This part carries a toy car's front wheel and turns it for steering.

- Datum: where the upright steering axis crosses the wheel's axis.
- Bearings: two fixed towers, with faces 4.5 mm above and below the datum. Each has a blind hole, 4.1 mm across at its end, which lies 9.1 mm from the datum.
- Wheel pin: steel, pressed in from outside. Its knurled tip is 2.6 mm thick and 10 mm long; its shoulder must stop 9 mm outboard.
- Track rod: a 3 mm upright peg, 16 mm ahead of the steering axis, reaching from 1.7 mm below the datum to 2 mm above it.
- Motion: 22° each way.
- Load: 28 N upwards at the tyre's middle, 13 mm outboard, when a hand presses on the car.
- Floor dust; greased once.
- One design for left and right is wanted: 120,000 a year.

The wheel load makes a moment of 28 × 13 = 364 N mm. Shared by two pegs whose bearings lie about 13.5 mm apart, that is 27 N on each. At the peg's root it gives about 100 N mm on a 4 mm section, or 16 MPa, which acetal carries easily while it also slides well in the towers.

So the part is one acetal moulding: a peg above and a peg below, 3.85 mm at the tips, trapped between the towers without a fastener. A 6 mm tube lies across them and ends 9 mm outboard, where the pin's shoulder seats. Its 2.52 mm bore grips the knurled tip.

The steering arm is 3 mm thick and widens to 6.4 mm round a 3.25 mm hole for the peg. Arm and tube lie in the middle plane, so the part is alike above and below; turned over, it fits the other side. The mould parts through the tube, and one slide draws the bore.

CAD program (CadQuery, mm):

```python
"""Knuckle. Alike above and below, so that it serves both sides."""

from math import radians, sqrt, tan
import cadquery as cq

SLIM = 0.6

STUB_Y = 76.6
STUB_JOURNAL = 10.6
STUB_TIGHT = 2.52
KINGPIN_Y = 57
KINGPIN_D = 3.85
KINGPIN_HALF = 9
STEER_ARM = 16
PEG_FREE = 3.25

# Kingpin, slimming from the middle towards both ends
end_r = KINGPIN_D / 2
middle_r = end_r + KINGPIN_HALF * tan(radians(SLIM))
kingpin = (
    cq.Workplane("XZ")
    .polyline([(0, -KINGPIN_HALF), (end_r, -KINGPIN_HALF), (middle_r, 0), (end_r, KINGPIN_HALF), (0, KINGPIN_HALF)])
    .close()
    .revolve(360, (0, 0), (0, 1))
)

# Steering arm: round ends joined by their tangents
ra, rb = 4.4 / 2, 6.4 / 2
along = (rb - ra) / STEER_ARM
aside = sqrt(1 - along**2)
arm = (
    cq.Workplane("XY")
    .moveTo(ra * along, ra * aside)
    .lineTo(-STEER_ARM + rb * along, rb * aside)
    .threePointArc((-STEER_ARM - rb, 0), (-STEER_ARM + rb * along, -rb * aside))
    .lineTo(ra * along, -ra * aside)
    .threePointArc((ra, 0), (ra * along, ra * aside))
    .close()
    .extrude(1.5, both=True)
)

# Stub, along y
stub = (
    cq.Workplane("ZX", origin=(0, -2.4, 0))
    .circle(6 / 2)
    .extrude(STUB_Y - STUB_JOURNAL - KINGPIN_Y + 2.4)
)

knuckle = (
    kingpin.union(arm)
    .union(stub)
    .copyWorkplane(cq.Workplane("ZX"))
    .circle(STUB_TIGHT / 2)
    .cutThruAll()
    .copyWorkplane(cq.Workplane("XY"))
    .moveTo(-STEER_ARM, 0)
    .circle(PEG_FREE / 2)
    .cutThruAll()
)

result = knuckle
```
